The heated block of a 3D printer's hot end, at up to 300 °C, needs a soft cover that keeps its heat in and melted plastic off, and that users can pull off and replace. From the nozzle's axis and tip, the block spans ±5 mm across, -3.5 to 4.5 mm from front to rear, and 4.5 to 21 mm high. A spring clip round it, opened by the block and its heater, reaches -7.2 mm across and about -4.9 to 6.4 mm front to rear, between 8.5 and 18.5 mm high. The nozzle's shoulder under the block is 6 mm across. Leads leave the top between -1 and 3.5 mm across, at the middle and the rear. A cold heatsink begins 24.3 mm high, and air ducts stand 15 mm to each side and 7.5 mm ahead. A hollow in the back of the front one, 23 mm wide and open below, makes room for the block: it reaches 12 mm ahead and up to 24 mm high.

Only a rubber can be stretched over the block and clip and stripped off again, and silicone is the cheapest that comes near this heat. Its life at 300 °C is to be tested.

The sock is a cup with walls of 1.2 to 1.5 mm round the clip and a 1.2 mm floor, which has a 6.2 mm hole for the nozzle's shoulder. The floor stays 3.3 mm above the tip, clear of the print.

Below the clip the inside is 0.3 mm smaller than the block and grips it. Heat slackens that grip, so two lips, 1 mm thick, hook 1 mm over the block's top at front and rear. The rear lip has a gap for the heater's leads. Higher up, the inside is wider, 10.4 mm front to rear. The clip's ends still stand about 0.45 mm too far out on each side, and the soft walls bulge over them.

The top ends at 22 mm, 2.3 mm below the heatsink, so it carries no heat across. At the front, over 5 mm of air remain to the duct inside its hollow, but only 2.5 mm from the sock's top edge to the hollow's upper rim. The sock is pressed in a mould, and its lips are stripped off the core.

The part in build123d (millimetres):

```python
"""Sock. Two lips hook over the block's top, and hold it on when heat has slackened its grip."""

import math
from build123d import *

DRAFT = 1
BLOCK_Z0 = 4.5
BLOCK_Z1 = 21
BLOCK_L = 10
BLOCK_W = 7


def rect(u0, u1, v0, v1):
    return [(u0, v0), (u1, v0), (u1, v1), (u0, v1)]


def around(spot, length, width):
    return rect(spot[0] - length / 2, spot[0] + length / 2, spot[1] - width / 2, spot[1] + width / 2)


def across(axis, at):
    return {"x": Plane.YZ.offset(at), "y": Plane.XZ.offset(-at), "z": Plane.XY.offset(at)}[axis]


def outline(axis, at, corners, r=0):
    """A polygon with round corners (a corner's third number is its own radius), or a pill if r is half its width."""
    us, vs = [c[0] for c in corners], [c[1] for c in corners]
    length, width = max(us) - min(us), max(vs) - min(vs)
    with BuildSketch(across(axis, at)) as sketch:
        if 2 * r > min(length, width) - 1e-6:
            with Locations(((max(us) + min(us)) / 2, (max(vs) + min(vs)) / 2)):
                SlotOverall(max(length, width), min(length, width), rotation=90 * (width > length))
        else:
            Polygon(*zip(us, vs), align=None)
            radii = [c[2] if len(c) > 2 else r for c in corners]
            for radius in sorted(set(radii) - {0}):
                spots = [Vector(u, v) for u, v, each in zip(us, vs, radii) if each == radius]
                fillet([v for v in sketch.vertices() if any((Vector(v) - s).length < 1e-6 for s in spots)], radius)
    return sketch.sketch.faces()


def grow(faces, axis, length, draft=0, mode=Mode.ADD):
    way = Vector(*(math.copysign(a == axis, length) for a in "xyz"))
    extrude([f if f.normal_at().dot(way) > 0 else -f for f in faces], amount=abs(length), dir=way, taper=draft, mode=mode)


def pad(axis, at, to, corners, r=0, draft=0, mode=Mode.ADD):
    grow(outline(axis, at, corners, r), axis, to - at, draft, mode)


def pocket(axis, at, to, corners, r=0, draft=0):
    pad(axis, at, to, corners, r, draft, Mode.SUBTRACT)


def boss(axis, at, to, spots, d, draft=0, mode=Mode.ADD):
    with BuildSketch(across(axis, at)) as sketch:
        with Locations(*spots):
            Circle(d / 2)
    grow(sketch.sketch.faces(), axis, to - at, draft, mode)


def holes(axis, at, to, spots, d, draft=0):
    boss(axis, at, to, spots, d, draft, Mode.SUBTRACT)


O = [(0, 0)]
HEATER_T = 1.5
HEATER_RIM = 1
HEATER_Z = BLOCK_Z0 + 3
CLIP_T = 0.4
CLIP_BACK = -7
SOCK_ROOM = rect(CLIP_BACK - CLIP_T / 2, BLOCK_L / 2, HEATER_T / 2 - 5.2, HEATER_T / 2 + 5.2)
SOCK_TOP, SOCK_HOOK, SOCK_LEADS = BLOCK_Z1 + 1, 1, (-1, 3.5)  # its lips, and the gap in the rear one for the heater's leads

(left, _), (right, _), (_, back), _ = SOCK_ROOM
with BuildPart() as sock:
    pad("z", SOCK_TOP, BLOCK_Z0 - 1.2, around((-1.1, HEATER_T / 2), 15.2, 13.4), 1.5, DRAFT)
    pocket("z", SOCK_TOP, BLOCK_Z1, rect(left, right, SOCK_HOOK - BLOCK_W / 2, BLOCK_W / 2 + HEATER_RIM - SOCK_HOOK), 0.3)
    pocket("z", SOCK_TOP, BLOCK_Z1, rect(*SOCK_LEADS, 0, back), 0.3)
    pocket("z", BLOCK_Z1, HEATER_Z, SOCK_ROOM, 0.3)
    pocket("z", HEATER_Z, BLOCK_Z0, around((0, HEATER_RIM / 2), BLOCK_L - 0.3, BLOCK_W + HEATER_RIM - 0.3), 0.3)  # stretched over the block
    holes("z", BLOCK_Z0 - 1.2, BLOCK_Z0, O, 6.2)

result = sock.part
```
